- Holds a shock absorber beside the beam of a linear axis, one at each end of the travel.
- Datum: the beam's side face, at the centreline of an 8 mm T-slot that takes M6 slot nuts.
- Absorber: body threaded M14 × 1.5, 76 mm long, with a lock nut 17 mm across flats. Its axis runs parallel to the beam, 17 mm out and 15 mm above the slot's centreline. It must adjust lengthwise, because it sets where the travel ends.
- Force: 1,500 N along the beam, toward the end.
- Behind the stop, the edge of a head plate stands out 8 mm from the beam's face, over the stop's full height. It may take the force.
- The carriage passes 27 mm above the slot's centreline.
- Fitted and removed from the beam's side with a hand tool; 800 a year.

A slot nut alone would hold 1,500 N by friction only, so the block butts against the head plate's edge and passes the force on directly. It is milled from 6061-T6 bar, 28 mm deep, 37.5 mm high and 22 mm along the beam.

The absorber screws through the block, which gives the lengthwise setting, and its lock nut holds it. At 17 mm out its body clears the plate's outer face by 2 mm. The block's top is 25.5 mm above the slot, 1.5 mm under the carriage, and leaves 3.5 mm of metal over the thread.

The force acts 9 mm outside the plate's edge and tries to tip the block off the beam. One M6 screw, 11 mm from the plate, holds it with 1,500 × 9 / 11 = 1.2 kN. Its head is sunk 14.5 mm, which leaves 13.5 mm clamped and suits a short screw.

CAD program (CadQuery, mm):

```python
"""End stop. It butts against the head plate's edge. The buffer is screwed through it, which sets where the stroke ends.

x = 0 is the beam's side face and y = 0 the slot's centreline. +x points away from the beam, +y is up, and z runs along the beam from the block's middle.
"""

import cadquery as cq

CLEAR = {4: 4.5, 5: 5.5, 6: 6.6, 8: 9}  # clearance holes
SEAT_D = 11  # counterbore for ISO 4762 M6
STOP_T, STOP_W, STOP_Y, STOP_R, STOP_GRIP = 22, 28, (-12, 25.5), 2, 13.5  # from the middle of the slot
BUFFER_AT = (17, 15)
BUFFER_D = 14

result = (
    cq.Workplane("XY")
    .center(STOP_W / 2, sum(STOP_Y) / 2)
    .box(STOP_W, STOP_Y[1] - STOP_Y[0], STOP_T)
    .edges("|Z")
    .fillet(STOP_R)
    .faces(">Z")
    .workplane(origin=(0, 0, 0))
    .pushPoints([BUFFER_AT])
    .hole(BUFFER_D)
    .faces(">X")
    .workplane(origin=(0, 0, 0))
    .cboreHole(CLEAR[6], SEAT_D, STOP_W - STOP_GRIP)
)
```
